The rear lower edge of a delivery robot meets kicks, mops and door frames. This part guards it and closes the joint between chassis plate and base cover. Heights are from the floor; y runs forward from the wheel axle.

- Base outline: flat at y = −241 to x = ±80, 112 mm corners, then bowed sides, 197 mm from the middle at their widest.
- Chassis plate: 29 to 34 mm high, its edge 4 mm inside the outline. The cover above starts at 34 mm; its sides have a tongue 1.2 to 3 mm inside the outline, down to 31 mm.
- M4 fixing points, reached from below: (±36, −221) and (±175, −100).
- Castors sweep 65 mm round (±110, −155) as they swivel; the chassis plate is cut away to 72 mm there. Wheels need 48 × 152 mm round (±158, 0).
- A similar guard takes over at y = 61.
- Dock contacts at y = −248 must touch first; stay ahead of −247. Keep 20 mm off the floor.
- 3,000 a year.

Two jobs give two sections in one ABS moulding. Across the rear, where knocks come, a fender rises from 22 to 56 mm and stands 4 mm proud of the outline. It ends at y = −245, so the dock contacts still touch first. Along the sides, a low rail up to the cover's edge is enough.

A 3 mm flange runs under the chassis plate and reaches 26 mm inside the outline. It takes all four bolts from below, so no fixing shows. It is cut away round castors and wheels, but the outer rim runs on unbroken. At the rear corners it passes 69 mm from the castors' axes, 4 mm clear of their sweep.

The rail's wall leaves a 3.5 mm groove beside the plate's edge, in which the cover's tongue stands. The fender keeps at least 0.6 mm from the cover.

The fender is widest at 26 mm and narrows both ways by 0.6°. A two-plate mould parts there, under the flange, and needs no slides. For that, the rail's end inside each end of the fender starts at y = −161 on the flange and leans 0.6° forward. Cut parallel to the fender's own end, it would lean 20° back over its foot, an undercut up to 1.7 mm deep and 1.1 mm wide.

The part in build123d (millimetres):

```python
"""Rear skirt."""

import math
from build123d import *

def polar(radius, angle):
    return Vector(radius, 0).rotate(Axis.Z, angle)


def lean(depth, angle):
    """How far a face at that angle strays over its depth."""
    return depth * math.tan(math.radians(angle))


def paired(*points):
    """Each point on the left and on the right."""
    return [(side * x, *rest) for x, *rest in points for side in SIDES]


def crossing(a, to_a, b, to_b):
    """The point that lies to_a from a and to_b from b, left of the way from a to b."""
    span = b - a
    turn = math.degrees(math.acos((to_a ** 2 + span.length ** 2 - to_b ** 2) / (2 * to_a * span.length)))
    return a + span.normalized().rotate(Axis.Z, turn) * to_a


def on_walls(*spots):
    """Places on the left and on the right whose x axis points inward; each spot is a point on the right wall and the angle at which it looks out."""
    return [Pos(side * at.X, at.Y) * Rot(0, 0, 90 + side * (90 + angle)) for at, angle in spots for side in SIDES]


def inward(places, reach):
    """In plan, the points that lie reach inside such places."""
    return [tuple((place * Pos(reach, 0)).position)[:2] for place in places]


def level(z):
    return Plane.XY.offset(z)


SIDES = (-1, 1)
FAR = 600  # past every edge of a cover
WALL = 3  # of all covers
SEAM = 0.6  # gap between neighbouring covers
BOND = 0.1  # small step, so that faces don't coincide
CLEAR = {2.9: 3.4, 3: 3.4, 4: 4.5, 4.2: 4.8, 5: 5.5, 6: 6.6, 16: 16.5}  # clearance hole for each thread
DRAFT = 0.6  # of the mouldings
ROOT_R = WALL / 2
LUG_HOLE = 17
BASE_REAR, BASE_FRONT = -241, 280
BASE_REAR_R, BASE_FRONT_R, BASE_SIDE_R = 112, 100, 1000
BASE_REAR_CORNER = Vector(80, BASE_REAR + BASE_REAR_R)
BASE_FRONT_CORNER = Vector(72, BASE_FRONT - BASE_FRONT_R)
BASE_SIDE_CENTRE = crossing(BASE_REAR_CORNER, BASE_SIDE_R - BASE_REAR_R, BASE_FRONT_CORNER, BASE_SIDE_R - BASE_FRONT_R)
COVER_FOOT = 34
COVER_SPLIT, SPLIT_LEAN = 60, 4  # between the rear and the front cover
SKIRT_FOOT, SKIRT_TOP, SKIRT_PROUD, SKIRT_END = 22, 56, 4, -166
RAIL_FOOT, RAIL_PROUD, SKIRT_FLANGE, SKIRT_EDGE_R = 26, 2.5, 26, 2  # the low strip along the sides
RAIL_END = -161  # where its wall starts on the flange, inside the fender's ends
LOWER_T = 5
LOWER_FOOT = COVER_FOOT - LOWER_T
COVER_LUG_INSET = WALL + 0.3
COVER_LUG_X = 36
COVER_LUG_ANGLES = (-4, 8)
COVER_SIDE_LUGS = [(BASE_SIDE_CENTRE + polar(BASE_SIDE_R - COVER_LUG_INSET, angle), angle) for angle in COVER_LUG_ANGLES]
REAR_COVER_LUGS = on_walls((Vector(COVER_LUG_X, BASE_REAR + COVER_LUG_INSET), -90))
SKIRT_SCREWS = inward(on_walls(COVER_SIDE_LUGS[0]), LUG_HOLE)
FRONT_COVER_LUGS = on_walls((Vector(COVER_LUG_X, BASE_FRONT - COVER_LUG_INSET), 90), COVER_SIDE_LUGS[1])
REAR_COVER_SCREWS, FRONT_COVER_SCREWS = inward(REAR_COVER_LUGS, LUG_HOLE), inward(FRONT_COVER_LUGS, LUG_HOLE)
WHEEL_CROWN = 12
TRACK = 316
WHEEL_SLOT = (48, 152)
REAR_CASTOR, FRONT_CASTOR = Vector(110, -155), Vector(100, 188)
CASTORS = paired(*[(at.X, at.Y) for at in (REAR_CASTOR, FRONT_CASTOR)])
CASTOR_SWING = 144


def base_plan(inset=0):
    """Outline of the base: flat ends, round corners, and bowed sides tangent to them."""
    start, end = (BASE_SIDE_CENTRE + (corner - BASE_SIDE_CENTRE).normalized() * (BASE_SIDE_R - inset) for corner in (BASE_REAR_CORNER, BASE_FRONT_CORNER))
    rear, front = (BASE_REAR_CORNER.X, BASE_REAR + inset), (BASE_FRONT_CORNER.X, BASE_FRONT - inset)
    with BuildSketch() as plan:
        with BuildLine():
            RadiusArc(rear, start, inset - BASE_REAR_R)
            RadiusArc(start, end, inset - BASE_SIDE_R)
            RadiusArc(end, front, inset - BASE_FRONT_R)
            mirror(about=Plane.YZ)
            Line(*paired(rear))
            Line(*paired(front))
        make_face()
    return plan.sketch


def slab(plan, foot, top):
    """A plan raised from one height to another."""
    with BuildPart() as raised:
        with BuildSketch(level(foot)):
            add(plan)
        extrude(amount=top - foot, dir=(0, 0, 1))
    return raised.part


def tapered(plan, foot, top, angle=DRAFT, neutral=None):
    """A plan at the height top, or at neutral, narrowing down to foot."""
    with BuildPart() as plug:
        add(slab(plan, foot, top))
        draft(plug.faces().filter_by(Axis.Z, reverse=True), level(top if neutral is None else neutral), -angle)
    return plug.part


def parted(plan, foot, parting, top, angle=DRAFT):
    """A plan at a mould's parting, narrowing both ways from there."""
    with BuildPart() as plug:
        add([tapered(plan, foot, parting, angle), tapered(plan, parting, top, -angle, parting)])
    return plug.part


def across(profile, grow=0):
    """A side profile (y, z) run through the whole width."""
    with BuildPart() as prism:
        with BuildSketch(Plane.YZ):
            with BuildLine():
                Polyline(*profile, close=True)
            make_face()
            if grow:
                offset(amount=grow, kind=Kind.INTERSECTION)
        extrude(amount=FAR, both=True)
    return prism.part


def rear_of_split(ahead=0):
    """All that lies behind the seam between the base covers, or behind a line so far ahead of it."""
    ends = [(COVER_SPLIT + ahead - lean(z - COVER_FOOT, SPLIT_LEAN), z) for z in (-FAR, FAR)]
    return across([(-FAR, -FAR), *ends, (-FAR, FAR)])


def skirt_rail():
    """The black rail round the lower plate, with its flange under it."""
    top, inside = COVER_FOOT - SEAM / 2, WALL - RAIL_PROUD
    with BuildPart() as rail:
        add(tapered(base_plan(-RAIL_PROUD), RAIL_FOOT, top, -DRAFT, RAIL_FOOT))
        add(tapered(base_plan(inside), LOWER_FOOT, top), mode=Mode.SUBTRACT)
        fillet(rail.faces().filter_by(Axis.Z).sort_by(Axis.Z)[1].edges(), ROOT_R / 2)
        with BuildSketch():
            with Locations(*CASTORS):
                Circle(CASTOR_SWING / 2)
            with Locations(*paired((TRACK / 2, 0))):
                RectangleRounded(*WHEEL_SLOT, WHEEL_CROWN + 4)
            add(base_plan(WALL), mode=Mode.INTERSECT)
            add(base_plan(SKIRT_FLANGE))
            with Locations(*REAR_COVER_SCREWS, *SKIRT_SCREWS, *FRONT_COVER_SCREWS):
                Circle(CLEAR[4.2] / 2)
        extrude(amount=top, mode=Mode.SUBTRACT)
    return rail.part


end = Plane(origin=(0, SKIRT_END, SKIRT_TOP), z_dir=Vector(0, -1, 0).rotate(Axis.X, 20))
with BuildPart() as inside:  # over and under the flange
    add([tapered(base_plan(-SEAM), SKIRT_FOOT, RAIL_FOOT, -DRAFT), tapered(base_plan(-SEAM), LOWER_FOOT + BOND, SKIRT_TOP, DRAFT, RAIL_FOOT)])
    fillet([edge for face in inside.faces().filter_by(Axis.Z).sort_by(Axis.Z)[1:-1] for edge in face.edges()], ROOT_R)
    add(slab(base_plan(ROOT_R), SKIRT_FOOT, SKIRT_TOP))
with BuildPart() as fender:
    add(parted(base_plan(-SKIRT_PROUD), SKIRT_FOOT, RAIL_FOOT, SKIRT_TOP))
    rims = fender.edges().group_by(Axis.Z)
    fillet(rims[0] + rims[-1], SKIRT_EDGE_R)
    add(inside.part, mode=Mode.SUBTRACT)
    split(bisect_by=end)
    split(bisect_by=Plane(origin=(0, SKIRT_END + lean(SKIRT_TOP - RAIL_FOOT, 20), RAIL_FOOT), z_dir=Vector(0, -1, 0).rotate(Axis.X, -SPLIT_LEAN)))
with BuildPart() as relief:  # behind the fender the rail is only a flange
    add(slab(base_plan(-2 * SKIRT_PROUD), LOWER_FOOT + BOND, SKIRT_TOP))
    split(bisect_by=Plane(origin=(0, RAIL_END, LOWER_FOOT), z_dir=Vector(0, -1, 0).rotate(Axis.X, -DRAFT)))  # the rail's end leans forward, so that the mould opens
with BuildPart() as skirt:
    add(skirt_rail())
    add(rear_of_split(), mode=Mode.INTERSECT)
    add(relief.part, mode=Mode.SUBTRACT)
    add(fender.part)

result = skirt.part
```
